Round the stone table of a coating machine lies a 2 mm sheet steel deck, and six posts have to hold it 113 mm above the aluminium bed. Each is fixed by an M6 screw that comes up through the bed and enters 10 mm, and takes an M4 deck screw from above that enters 6 mm; on one side the straight rim of a drip tray passes 5.5 mm from the post's axis. Users may lean on the deck with 200 N over a single post, spilled DMF, NMP or ink can run down it, and 360 posts are needed a year.

Hexagon bar suits this post better than round. With a flat turned to the drip tray, 10 mm across flats needs only 5 mm from the axis and leaves 0.5 mm to the rim. The flats also take a spanner while the M6 screw is tightened from below.

The same 10 mm leaves 2 mm of wall round the M6 thread; the 8 mm bar would leave 1 mm.

Each post is sawn to 113 mm and tapped in both ends, M6 12 mm deep and M4 11 mm deep, so neither screw reaches the bottom. No other work is needed, which keeps 360 pieces a year cheap. Stainless 303 cuts well and needs no coat that solvent could lift.

Load is no concern. At the M6 thread about 58 mm² of steel remains, and 200 / 58 = 3.4 MPa.

The part in build123d (millimetres):

```python
"""Deck post."""

import math
from collections import namedtuple
from build123d import *

RIGHT = (1, 0, 0)
BACK = (0, 1, 0)
UP = (0, 0, 1)
DOWN = (0, 0, -1)
RIM_Z = 348
DECK_T = 2
DECK_POST_X = (-263, -206, 46)
DECK_POST_Y = 179
BED_Z = 235
HEAD_X = -112  # centre line of chuck and die
CHUCK_Z = 353.5
CHUCK_T = 50
CHUCK_BOLT_X, CHUCK_BOLT_Y = 151, 148
GAS_PORT_D = 9.73
POST_FLATS, POST_GRIP, POST_SCREW_DEEP = 10, 15, 11
BEARER_X = 67
BEARER_POST_Y = (-340, -110, 110, 340)
PORT_D = 6.35
PITCH = {2.5: 0.45, 3: 0.5, 4: 0.7, 5: 0.8, 6: 1, 8: 1.25}
TAP_DRILL = {2.5: 2.05, 3: 2.5, 4: 3.3, 5: 4.2, 6: 5, 8: 6.8, PORT_D: 5.5, GAS_PORT_D: 8.8}
CAP = "Cap screw"
BUTTON = "Button screw"
Bolts = namedtuple("Bolts", "kind m length way grip seats")


def grid(xs, ys, zs):
    xs, ys, zs = (v if isinstance(v, (list, tuple)) else [v] for v in (xs, ys, zs))
    return [(x, y, z) for x in xs for y in ys for z in zs]


def pair(middle, offset):
    return [middle - offset, middle + offset]


def ring(across, angles=(45, 135, 225, 315)):
    return [(across / 2 * math.cos(math.radians(a)), across / 2 * math.sin(math.radians(a))) for a in angles]


def ahead(point, way, distance):
    return tuple(p + w * distance for p, w in zip(point, way))


DECK_TOP = RIM_Z + DECK_T
DECK_POST_BOLTS = Bolts(BUTTON, 4, 8, DOWN, DECK_T, grid(DECK_POST_X, pair(0, DECK_POST_Y), DECK_TOP))
CHUCK_CORNER_BOLTS = Bolts(CAP, 5, 80, DOWN, CHUCK_T - 5.5, grid(pair(HEAD_X, CHUCK_BOLT_X), pair(0, CHUCK_BOLT_Y), CHUCK_Z - 5.5))
CHUCK_SIDE_BOLTS = Bolts(CAP, 5, 65, DOWN, CHUCK_T - 20.5, grid(pair(HEAD_X, CHUCK_BOLT_X), 0, CHUCK_Z - 20.5))
CHUCK_POSTS = [(x, y, BED_Z) for x, y, _ in CHUCK_CORNER_BOLTS.seats + CHUCK_SIDE_BOLTS.seats]
DECK_POSTS = [(x, y, BED_Z) for x, y, _ in DECK_POST_BOLTS.seats]
BEARER_POSTS = grid(BEARER_X, BEARER_POST_Y, BED_Z)
POST_BOLTS, DECK_FOOT_BOLTS = (Bolts(CAP, 6, 25, UP, POST_GRIP, [ahead(p, DOWN, POST_GRIP) for p in posts]) for posts in (CHUCK_POSTS + BEARER_POSTS + DECK_POSTS[2:], DECK_POSTS[:2]))
CUT = Mode.SUBTRACT
STANDING = (Align.CENTER, Align.CENTER, Align.MIN)
ORIGIN = (0, 0, 0)


def facing(point, way=UP, x_dir=None):
    """The place at point whose z runs along way."""
    return Plane(origin=point, z_dir=way, x_dir=x_dir or (BACK if abs(way[0]) > 0.001 and abs(way[1]) < 0.001 else RIGHT if abs(way[0]) < 0.001 else UP)).location


def span(size):
    return size if isinstance(size, (tuple, list)) else (-size / 2, size / 2)


def rounds(points, way, d, length, mode=Mode.ADD):
    with Locations(*[facing(p, way) for p in points]):
        Cylinder(d / 2, length, align=STANDING, mode=mode)


def drill(points, way, d, depth):
    rounds(points, way, d, depth, CUT)


def tap(points, way, m, depth):
    """Tapped holes, with the core drilled two pitches deeper."""
    drill(points, way, m, depth)
    drill(points, way, TAP_DRILL[m], depth + 2 * PITCH[m])


def thread_depth(bolts):
    return math.ceil(bolts.length - bolts.grip + 1.5 * PITCH[bolts.m])


def outline(corners):
    """A face from corners (u, v) or (u, v, radius)."""
    points, ends = [Vector(c[0], c[1]) for c in corners], []
    for k, (corner, p) in enumerate(zip(corners, points)):
        a, b = (points[k - 1] - p).normalized(), (points[(k + 1) % len(points)] - p).normalized()
        r, half = corner[2] if len(corner) > 2 else 0, math.radians(a.get_angle(b)) / 2
        ends.append((p + a * (r / math.tan(half)), p + (a + b).normalized() * (r / math.sin(half) - r), p + b * (r / math.tan(half))) if r else (p,))
    edges = [Edge.make_three_point_arc(*e) for e in ends if len(e) == 3]
    edges += [Edge.make_line(a[-1], b[0]) for a, b in zip(ends, ends[1:] + ends[:1]) if (a[-1] - b[0]).length > 1e-6]
    return Face(Wire(edges))


def prism(axis, corners, limits, mode=Mode.ADD):
    """An outline extruded between limits along the axis: corners are (y, z) for X, (x, z) for Y and (x, y) for Z."""
    plane, way = {"X": (Plane.YZ, RIGHT), "Y": (Plane.XZ, BACK), "Z": (Plane.XY, UP)}[axis]
    start, end = sorted(span(limits))
    extrude(Pos(ahead(ORIGIN, way, start)) * (plane * outline(corners)), amount=end - start, dir=way, mode=mode)


def hexagon(flats, limits, mode=Mode.ADD):
    prism("Z", ring(flats / math.cos(math.radians(30)), range(0, 360, 60)), limits, mode)


high = RIM_Z - BED_Z
m = DECK_POST_BOLTS.m

with BuildPart() as post:
    hexagon(POST_FLATS, (0, high))
    tap([ORIGIN], UP, POST_BOLTS.m, thread_depth(POST_BOLTS))
    tap([(0, 0, high)], DOWN, m, POST_SCREW_DEEP)

result = post.part
```
